A 24 kg battery stands on the floor of a field robot and must not jump on rough ground. Two bars across its lid hold it down. The lid is 244 mm wide, and an upright M8 rod stands on each side, 130 mm from the battery's middle. Along the battery, one bar lies 160 mm before its middle and the other 55 mm behind it. If the battery is thrown up at 2 g, the nearer bar takes 350 N of the 471 N, spread over the lid. The battery's poles stand on the same lid, and a bar may be dropped there during service while their covers are off. The place is open to damp and dust. Four bars are needed a year.

The bar may fall across live poles, so it should not conduct. That rules out a metal strip, and the load is small enough for wood. I use maple, sawn along the grain and varnished against damp.

The section is 38 mm wide and 19 mm thick. With 350 N spread over the lid and the rods 260 mm apart, the middle sees about 12 N m; over 38 x 19² / 6 = 2,290 mm³ that is 5.3 MPa, far below what maple bears. The width also spreads the pressure on the plastic lid.

Two 9 mm holes, 260 mm apart, take the rods with room to drop the bar on by hand. The bar is 310 mm long, which leaves 20 mm of wood beyond each hole, so the end doesn't split when the nut is tightened.

The model, in FreeCAD:

```python
"""Battery bar."""

import FreeCAD as App
import Part
from FreeCAD import Vector

CLEAR = {3: 3.4, 4: 4.5, 5: 5.5, 6: 6.6, 8: 9, 10: 11}
BATTERY_BAR = (38, 310, 19)
BATTERY_RODS = (-130, 130)


def rod(d, z0, z1, places=((0, 0),)):
    """Cylinders along z."""
    return [Part.makeCylinder(d / 2, z1 - z0, Vector(x, y, z0)) for x, y in places]


def block(xs, ys, zs):
    return Part.makeBox(xs[1] - xs[0], ys[1] - ys[0], zs[1] - zs[0], Vector(xs[0], ys[0], zs[0]))


def about(size):
    return -size / 2, size / 2


part = block(about(BATTERY_BAR[0]), about(BATTERY_BAR[1]), (0, BATTERY_BAR[2]))
part = part.cut(rod(CLEAR[8], 0, BATTERY_BAR[2], [(0, y) for y in BATTERY_RODS]))

result = part
Part.show(result)
```
